A stainless lock ring, 2 mm thick with a 20.2 mm bore, turns by 20 degrees against the underside of a levelling base to clamp an instrument. This part carries the ring: it centres it, lets it turn, and backs a wave washer, 21 by 30 mm, that presses the ring up with 40 N when squeezed to 0.6 mm. Take the base's underside as the datum. The base is aluminium, 13 mm thick there, with an M16 x 1 thread right through on the axis; the instrument sits on its upper face. Below, three studs leave a radius of 28 mm, and 14 mm of height are free. A laser beam passes down the axis and needs 8 mm. Wet and dust get in. Output is 300 a year.

The ring needs a journal that doesn't seize on stainless steel, so I turn the part from brass C360, with thread, journal and flange in one piece.

The journal is 20 mm in diameter, 0.2 mm under the ring's bore, and its shoulder stops on the base's underside. From there to the flange it is 2.6 mm long: 2 mm for the ring and 0.6 mm for the squeezed washer. The spring force is therefore set by the part, and not by how hard someone tightens it.

The flange is 38 mm across and 3 mm thick, so it backs the washer all round, save at the two spanner holes, and stays well inside the studs. The M16 thread follows a 2 mm relief and ends 11 mm up, 2 mm below the instrument. It goes in with thread locker, which keeps wet from between the brass and the aluminium, and keeps the ring's drag from unscrewing the part. A 10 mm bore passes the beam. Two 3 mm holes, 29 mm apart, take a pin spanner from below. They run through the flange and open 2 mm in under the washer's rim, so the spanner's pins must reach in less than 3 mm.

The model, in FreeCAD:

```python
"""Lock retainer. z points up, and the base's underside is at z = 35."""

import FreeCAD as App
import Part
from FreeCAD import Vector


def pairs(*points):
    return [(side * x, y) for x, y in points for side in (-1, 1)]


TRIBRACH_Z = 35
LOCK_T = 2
LOCK_Z = TRIBRACH_Z - LOCK_T
LOCK_WASHER = (21, 30, 0.6)  # as fitted
RETAINER_PINS = [Part.makeCylinder(3 / 2, 3, Vector(x, y, LOCK_Z - 3.6)) for x, y in pairs((14.5, 0))]  # for a pin spanner


def turn(*profile):
    """Revolves a profile of (radius, z) about the z axis."""
    points = [Vector(r, 0, z) for r, z in profile]
    face = Part.Face(Part.makePolygon(points + points[:1]))
    return face.revolve(Vector(0, 0, 0), Vector(0, 0, 1), 360)


under = LOCK_Z - LOCK_WASHER[2]
retainer = turn((5, under - 3), (18, under - 3), (19, under - 2), (19, under), (10, under), (10, TRIBRACH_Z), (7.2, TRIBRACH_Z), (7.2, TRIBRACH_Z + 2),
                (8, TRIBRACH_Z + 2), (8, TRIBRACH_Z + 10.2), (7.2, TRIBRACH_Z + 11), (5, TRIBRACH_Z + 11))
retainer = retainer.cut(RETAINER_PINS)

result = retainer
Part.show(result)
```
